- Inside a winding machine's drive housing, cables must be led up and down and kept away from a running chain. This part is what they are tied to.
- Floor and roof are steel plates 1,120 mm apart; it may be fixed to both.
- Cables enter through two 40 mm holes in the side wall, 48 mm apart and 473 mm above the floor. The part stands midway between them, its centre 77 mm inside the wall.
- They are 5 to 10 mm thick, with one bundle of 12 mm, and are tied at heights from 240 to 970 mm with ordinary cable ties.
- A drip tray, slid in sideways, passes 92 mm from the wall.
- Load: the cables' own weight, and a tug of 100 N while they are tied.
- Oil mist, some vibration. 40 a year.

Since ties are needed at many heights, a plain bar from floor to roof does the work of a row of clips.

- **Stock:** 20 x 5 mm flat bar in S235, sawn to 1,120 mm and welded at both ends. It is stress-relieved and painted with the headstock.
- **No holes or notches:** a tie goes round the bar at any height, and cables can lie on all four sides. Upward and downward runs thus share one bar.
- **Strength:** a 100 N tug across the thin side is worst a third of the way up, where it gives 100 x 1.12 x 4 / 27 = 16.6 N m at the nearer end. That is 16,600 / (20 x 5² / 6) = 199 MPa, so the bar springs back. At 4 mm it would see about 310 MPa and stay bent.
- **Room:** the broad side lies along the wall, so the bar takes only 5 mm of depth. The drip tray passes it with 12.5 mm to spare.

The part in build123d (millimetres):

```python
"""Cable bar."""

from build123d import *

TAB_T = 25
CHANNEL_H = 100
DECK_T = 10
DECK_Z = TAB_T + CHANNEL_H + DECK_T
WAY_T = 25
WAY_Z = DECK_Z + WAY_T
HEAD_TOP = 1310
ROOF_T = 10
PLATE_T = 20
FLOOR_Z, ROOF_Z = WAY_Z + PLATE_T, HEAD_TOP - ROOF_T
CABLE_BAR_W = 20
CABLE_BAR_T = 5
STANDING = (Align.CENTER, Align.CENTER, Align.MIN)

# The cables in the headstock are tied to it
with BuildPart() as bar:
    Box(CABLE_BAR_W, CABLE_BAR_T, ROOF_Z - FLOOR_Z, align=STANDING)

result = bar.part
```
